In a walking toy, a plastic joint must turn freely on a pin at the tip of each crank, with a push-on cap to keep it there.

Measured outboard from the crank's inner face:

- 0 to 5.6 mm: the crank's eye, bore 1.98 ± 0.035 mm; the pin stays fast in it and must not pull through outward.
- 5.8 to 10.8 mm: the joint, bore 2.2 mm, turning at up to 190 rpm.
- From 11.0 mm: the cap, bore 1.95 ± 0.035 mm, with a floor 2.5 mm inside. The pin's end sets how far the cap goes on.
- Inboard there is 4 mm of room before the nearest gear.

When the drive is blocked, the joint pulls sideways with up to 13 N. A child pushes the pin in by hand. Quantity: 400,000 a year.

The stack sets the length: 11.0 mm to the cap plus 2.5 mm to its floor is 13.5 mm under the head. The cap then stops on the pin's end and leaves the joint its 0.2 mm on each side.

A 2 mm shank is free in the 2.2 mm joint, but plain, it doesn't surely hold in the crank: it is 0.015 mm loose in the widest eye, 2.015 mm, and only 0.015 mm tight in the widest cap, 1.985 mm. So it has a fine straight knurl, 2.06 mm over the crests, rolled on the first 5 mm under the head and from 11.0 mm out to the chamfer. Between the two, the shank stays plain for the joint. The knurl is at least 0.045 mm tight in the crank and 0.075 mm in the cap, and still passes through the joint. The outer knurl goes through the crank's eye first, and is out of it 0.4 mm before the inner one enters, so the child never pushes against both. The inner crests stand half a pitch round from the outer ones, and bite beside any marks that those leave. The 13 N acts 2.7 mm beyond the crank's face, so bending is 13 × 2.7 / 0.785 = 45 MPa, little for steel.

The head is 3.8 mm across and 0.9 mm high, enough to stop on the crank's face, with a rounded edge for the thumb. Turning the pin from 3.8 mm bar would cut away 72% of the section along the shank. At 400,000 a year it is headed from 2 mm wire instead. A 0.3 mm chamfer starts it in both bores.

CAD program (CadQuery, mm):

```python
"""Crank pin."""

import cadquery as cq

ROD_D = 2
ROD_CHAMFER = 0.3
PIN_L, PIN_HEAD_D, PIN_HEAD_H, PIN_HEAD_R = 13.5, 3.8, 0.9, 0.6
KNURL_D, KNURL_PITCH = 2.06, 18  # over the crests; degrees from crest to crest
KNURLS = [(0, 5, 0), (11, PIN_L - ROD_CHAMFER, KNURL_PITCH // 2)]  # from, to, turn: the crank's seat, then the cap's

rod = cq.Workplane("XY").circle(ROD_D / 2).extrude(PIN_L).faces(">Z").edges().chamfer(ROD_CHAMFER)
pin = (
    cq.Workplane("XY")
    .circle(PIN_HEAD_D / 2)
    .extrude(-PIN_HEAD_H)
    .faces("<Z")
    .edges()
    .fillet(PIN_HEAD_R)
    .union(rod)
)
for start, end, turn in KNURLS:
    square = cq.Workplane("XY", origin=(0, 0, start)).polygon(4, KNURL_D).extrude(end - start)
    for angle in range(turn, 90, KNURL_PITCH):  # the corners of these squares are the crests
        pin = pin.union(square.rotate((0, 0, 0), (0, 0, 1), angle))

result = pin
```
